- End gear of a three-gear train in a robot's wrist. One drives the idle wheel, another is driven by it.
- Datum: outer face of the shaft's bearing, a 6001 of 12 x 28 x 8, whose outer ring stands still.
- Shaft: 12 mm, with a 4 x 4 x 18 key from 4 to 22. A retaining ring sits at 24.
- Idle wheel: 34 teeth, module 2, from 7 to 25, axis 55 away, each tooth 0.05 thin.
- 25 N m peak, reversing; 3,690 rpm; oil bath.
- Little noise or backlash is wanted, since the tool's angle depends on it.
- The shop hobs and hardens; tooth grinding is bought in.
- 200 a year.

An axis distance of 55 at module 2 leaves 21 teeth beside the wheel's 34. They carry 25 / 0.021 = 1.2 kN, and over a 16 mm face the root sees about 100 MPa. Hobbed and case-hardened 16MnCr5 takes that with ease. At 8 m/s hardening distortion would be heard, so the flanks are ground afterwards. The teeth are 0.05 thin, which gives the mesh 0.10 of backlash.

The face lies from 8 to 24, inside the wheel's 18 mm width, so small errors along the shaft don't matter. A 34 mm hub bridges the way from the bearing. Its first millimetre is only 20 across, so that it presses on the inner ring and never rubs the outer one.

The bore is ground to 11.978, 0.022 tight on the shaft, which keeps the key from working loose. Between keyway and tooth roots more than 10 mm remains.

CAD program (build123d, mm):

```python
"""Side pinion. The bearing's outer face, from which the brief measures, is at z = 82."""

import math
from collections import namedtuple
from build123d import *

Z = Vector(0, 0, 1)
Round = namedtuple("Round", "start outside inside", defaults=((),))
Teeth = namedtuple("Teeth", "module count start end thinned", defaults=[0.05])
Key = namedtuple("Key", "width height length sunk")
LEAD_IN = 0.5
SNUG = 0.011


def polar(radius, angle):
    return radius * math.cos(math.radians(angle)), radius * math.sin(math.radians(angle))


def spaced(count, first=0):
    return tuple(first + 360 * k / count for k in range(count))


def tip(teeth):
    return teeth.module * (teeth.count + 2)


KEY_4 = Key(4, 4, 18, 2.5)
GEAR_BORE = 12 - 2 * SNUG
SLEEVE_END = 82
SIDE_PINION = Teeth(2, 21, 90, 106)
SIDE_PINION_BLANK = Round(SLEEVE_END, [(20, 83), (34, 90), (tip(SIDE_PINION), 106)], [(GEAR_BORE, 106)])


def outline(points, plane=Plane.XY):
    return plane * Face(Wire.make_polygon([(*p, 0) for p in points]))


def half_section(points):
    """(radius, z) points as a face to revolve about z."""
    return outline(points, Plane.XZ)


def spun(points, plane=Plane.XY):
    return plane.location * Solid.revolve(half_section(points), 360, Axis.Z)


def wall_line(start, steps, side):
    """The outer (side 1) or inner (side -1) line of a turned shape, with a lead-in on each edge."""
    corners = []
    for k, (d, end, *_) in enumerate(steps):
        r, begin = d / 2, steps[k - 1][1] if k else start
        for z, way, other in ((begin, 1, k - 1), (end, -1, k + 1)):
            drop = side * (r - steps[other][0] / 2) if 0 <= other < len(steps) else 9
            groove = 0 < other < len(steps) - 1 and side * (steps[other - way][0] - steps[other][0]) > 0
            edge = [(r - side * LEAD_IN, z), (r, z + way * LEAD_IN)][::way]
            corners += edge if r and drop > 1.5 * LEAD_IN and not groove else [(r, z)]
    return [p for k, p in enumerate(corners) if not k or p != corners[k - 1]]


def turned(shape):
    """The half section of a Round."""
    inside = wall_line(shape.start, shape.inside or [(0, shape.outside[-1][1])], -1)
    return half_section(wall_line(shape.start, shape.outside, 1) + inside[::-1])


def pilot_drill(cut):
    """Diameter and depth of the drill that goes ahead of a tap or a reamer."""
    if cut.kind == "tap":
        d = cut.d - cut.pitch
        return (round(d + 0.01, 1) if d < 13 else round(2 * d) / 2), cut.depth + (3 if d <= 25 else 2) * cut.pitch
    if cut.kind == "ream":
        return cut.d - (0.2 if cut.d <= 13 else 0.5), cut.depth + 1
    return cut.d, cut.depth


def machine(cuts):
    """Takes the holes and seats out of the piece that is being built."""
    for kind in ("spot", "pocket", "seat", "ream", "drill", "tap"):
        tools = []
        for cut in (c for c in cuts if c.kind == kind):
            r, (d, depth) = cut.d / 2, pilot_drill(cut)
            points = [(0, 0), (r + cut.sink, 0)] + [(r, -cut.sink)] * bool(cut.sink)
            points += [(r, -cut.depth)] + [(d / 2, -cut.depth), (d / 2, -depth)] * (kind in ("tap", "ream"))
            point = 0.3 * d if kind in ("drill", "tap", "ream") and d <= 25 else 0
            tools.append(spun(points + [(0, -depth - point)], Plane(cut.at, z_dir=cut.out)))
        if tools:
            add(tools, mode=Mode.SUBTRACT)


def keyway_top(key, bore):
    return bore / 2 - key.sunk + key.height + 0.3


def keyway(key, bore, start, end):
    return Solid.make_box(keyway_top(key, bore), key.width, end - start, Plane((0, -key.width / 2, start)))


def half_tooth(module, count, radius, thinned):
    """Half the angle that a 20 degree involute tooth fills at this radius."""
    involute = lambda a: math.tan(a) - a
    base = module * count / 2 * math.cos(math.radians(20))
    return math.degrees((math.pi / 2 - thinned / module) / count + involute(math.radians(20)) - involute(math.acos(min(base / radius, 1))))


def tooth_gaps(teeth):
    """What the hob takes out; a tooth stands on +x."""
    module, pitch = teeth.module, teeth.module * teeth.count / 2
    root, land = pitch - 1.25 * module, module * (math.pi / 4 - 1.25 * math.tan(math.radians(20))) + teeth.thinned / 2
    fillet = [(r, math.degrees(math.acos(root / r) + (land - math.sqrt(r * r - root * root)) / pitch)) for r in (root, root + 0.2 * module)]
    involute = [(r, 180 / teeth.count - half_tooth(module, teeth.count, r, teeth.thinned)) for r in (pitch + f * module for f in (-0.65, -0.25, 0.2, 0.65, 1.1))]
    flanks = [[Vector(polar(r, s * angle)) for r, angle in fillet + involute] for s in (1, -1)]
    edges = [edge for f in flanks for edge in (Edge.make_line(*f[:2]), Edge.make_spline(f[1:]))] + [Edge.make_line(flanks[0][k], flanks[1][k]) for k in (0, -1)]
    gap = Solid.extrude(Plane.XY.offset(teeth.start) * Face(Wire(edges)), Z * (teeth.end - teeth.start))
    return [gap.rotate(Axis.Z, a) for a in spaced(teeth.count, 180 / teeth.count)]


blank = SIDE_PINION_BLANK
teeth = SIDE_PINION
key = KEY_4
cuts = ()

with BuildPart() as gear:
    revolve(turned(blank), Axis.Z)
    add(tooth_gaps(teeth), mode=Mode.SUBTRACT)
    if key:
        add(keyway(key, blank.inside[0][0], blank.start, blank.inside[0][1]), mode=Mode.SUBTRACT)
    machine(cuts)

result = gear.part
```
